Inside a drone's camera ball, one part hangs everything from the yaw motor. Datum: ball centre; x right as seen from the front, y aft, z up.

- Motor: 24 mm face at z = 33.5, looking down; three M2 threads on radius 8, the first to the right; cables come down its 5 mm bore.
- Zoom camera, 62 g: x -13 to 17, y -17 to 31, z -20 to 12. M2 threads in its right side at y = ±8.5, z = 9, and in its base at x = -9.5, y = ±8.5. Width and height may vary by 0.3 mm.
- Ball's front half: screw bosses ending at y = -13, for 2.2 mm tapping screws at (x, z) = (±5, 25.5) and (±13, -26).
- Balance weight: hangs from a face at (-4, 0, -33) on an M3 screw.
- Gyro: 14 mm square, stuck to the left flank at z = -12.
- Thermal camera: in the ball's front half at (x, z) = (-17, 12). Its lead and the gyro's come from the motor's bore and leave to the left.

The ball is 90 mm inside, 84 across its sides. Rotors shake it at 67 Hz in hover and 100 Hz at full thrust, and their two-bladed propellers at twice those rates too, so it must be stiff. 60 a year.

Any flexing between motor and camera blurs the picture, so stiffness rules. An open hook from the motor would twist. I make a sleeve round the camera, 26 mm long with 1.5 mm walls, and carry it up to the motor as a box with front and rear walls. Its top is 3 mm thick. The lowest mode is estimated at 100 to 120 Hz, above the 67 Hz of hover, and is to be tested. It isn't clear of the rotors altogether: full thrust brings 100 Hz, and the blades give 134 Hz in hover, only 12% above the upper estimate. The test must cover both.

The camera is screwed to the floor and the right wall. The other two sides have 0.4 mm of room, so its size can vary without straining the sleeve.

This closed shape would need several milled pieces. Sintered PA12 gives it in one, with the gyro's flat flank and a boss below for the balance weight's threaded insert.

Screws inside a box need a way in. Three 4.8 mm holes in the floor let a driver reach the motor's screws before the camera goes in. A slot in the rear wall serves the upper ball screws and the camera's lead.

The model, in FreeCAD:

```python
"""Camera bracket. A closed box under the yaw motor, and a sleeve round the camera; the ball's front is screwed to its top and its bottom."""

import math
import FreeCAD as App
import Part
from FreeCAD import Vector

CAMERA = (30, 48, 32)
CAMERA_AT = (2, -4)
CAMERA_SCREW_X = -9.5
CAMERA_SCREW_Y = 8.5
CAMERA_SCREW_Z = 9
CAMERA_SIDE, CAMERA_UNDER, CAMERA_TOP = CAMERA_AT[0] + CAMERA[0] / 2, CAMERA_AT[1] - CAMERA[2] / 2, CAMERA_AT[1] + CAMERA[2] / 2
BRACKET_L, BRACKET_WALL, BRACKET_PAD, BRACKET_PLAY, BRACKET_SCREWS = 26, 1.5, 3, 0.4, [(5, 25.5), (-5, 25.5), (13, -26), (-13, -26)]
BRACKET_LEFT = CAMERA_SIDE - CAMERA[0] - BRACKET_PLAY - BRACKET_WALL
TRIM_AT = (-4, 0, -33)
HOOP_TOP = (45.5, 49.5)
YAW_MOTOR, YAW_BORE, YAW_ROTOR_SCREW_R = (24, 12), 5, 8
YAW_Z = HOOP_TOP[0] - YAW_MOTOR[1]
CLEAR = {2: 2.4, 2.2: 2.6, 2.5: 2.9, 3: 3.4}
X, Y, Z = Vector(1, 0, 0), Vector(0, 1, 0), Vector(0, 0, 1)


def polar(r, angle):
    return r * math.cos(math.radians(angle)), r * math.sin(math.radians(angle))


def prism(points, depth):
    """A profile of points (x, z), extruded by depth to each side of y = 0."""
    corners = [Vector(x, -depth, z) for x, z in points]
    return Part.Face(Part.makePolygon(corners + corners[:1])).extrude(Y * (2 * depth))


def wrap(y, *circles):
    """The face at y inside a band drawn anticlockwise round circles (x, z, r)."""
    def point(circle, angle):
        x, z, r = circle
        return Vector(x + r * math.cos(angle), y, z + r * math.sin(angle))

    runs = []
    for start, end in zip(circles, circles[1:] + circles[:1]):
        dx, dz = end[0] - start[0], end[1] - start[1]
        out = math.atan2(dz, dx) - math.acos((start[2] - end[2]) / math.hypot(dx, dz))
        runs.append((start, end, out))
    edges = []
    for (start, end, out), (_, _, following) in zip(runs, runs[1:] + runs[:1]):
        turn = (following - out) % (2 * math.pi)
        a, b = point(start, out), point(end, out)
        edges.append(Part.LineSegment(a, b).toShape())
        edges.append(Part.Arc(b, point(end, out + turn / 2), point(end, out + turn)).toShape())
    return Part.Face(Part.Wire(edges))


wall, neck, half = BRACKET_WALL, YAW_MOTOR[0] / 2, BRACKET_L / 2
left, right, under, roof, pad = BRACKET_LEFT, CAMERA_SIDE + wall, CAMERA_UNDER - wall, CAMERA_TOP + BRACKET_PLAY, YAW_Z - BRACKET_PAD

BRACKET_SEATS = [Vector(x, -half, z) for x, z in BRACKET_SCREWS]
CAMERA_SEATS = [seat for y in (CAMERA_SCREW_Y, -CAMERA_SCREW_Y) for seat in ((Vector(CAMERA_SIDE, y, CAMERA_SCREW_Z), X), (Vector(CAMERA_SCREW_X, y, CAMERA_UNDER), -Z))]
YAW_ROTOR_SCREWS = [polar(YAW_ROTOR_SCREW_R, 120 * k) for k in range(3)]

bracket = prism([(left, under), (right, under), (right, roof), (neck, YAW_Z), (-neck, YAW_Z), (left, roof)], half)
bracket = bracket.cut(prism([(left + wall, CAMERA_UNDER), (CAMERA_SIDE, CAMERA_UNDER), (CAMERA_SIDE, roof), (left + wall, roof)], half))
bracket = bracket.cut(prism([(left + wall, roof), (CAMERA_SIDE, roof), (neck - 0.7, pad), (1.1 - neck, pad)], half - wall))

flange = wrap(-half, *[(x, z, 3) for x, z in BRACKET_SCREWS[:1:-1]], (right - 1, under + 0.5, 0.5), (left + 1, under + 0.5, 0.5)).extrude(Y * wall)
trim = Part.makeCylinder(4.5, under - TRIM_AT[2], Vector(*TRIM_AT))
bracket = bracket.fuse(flange).fuse(trim).removeSplitter()

holes = [
    Part.makeCylinder(2, 6, Vector(*TRIM_AT)),
    Part.makeCylinder(YAW_BORE / 2 + 1 if YAW_BORE is None else YAW_BORE / 2 + 1, BRACKET_PAD, Vector(0, 0, pad)),
]
for x, y in YAW_ROTOR_SCREWS:
    holes.append(Part.makeCylinder(CLEAR[2] / 2, BRACKET_PAD, Vector(x, y, pad)))
    holes.append(Part.makeCylinder(2.4, wall, Vector(x, y, under)))  # for the driver
for at, direction in CAMERA_SEATS:
    holes.append(Part.makeCylinder(CLEAR[2] / 2, wall, at, direction))
for at in BRACKET_SEATS:
    holes.append(Part.makeCylinder(CLEAR[2.2] / 2, wall, at, Y))
# for the driver and the camera's lead
holes.append(wrap(half - wall, *[(x, z, 5.5 / 2) for x, z in BRACKET_SCREWS[1::-1]]).extrude(Y * wall))
# for the leads of gyro and thermal camera
holes.append(Part.makeCylinder(3, -left, Vector(0, 0, BRACKET_SCREWS[0][1] - 2), -X))

result = bracket.cut(holes).removeSplitter()
Part.show(result)
```
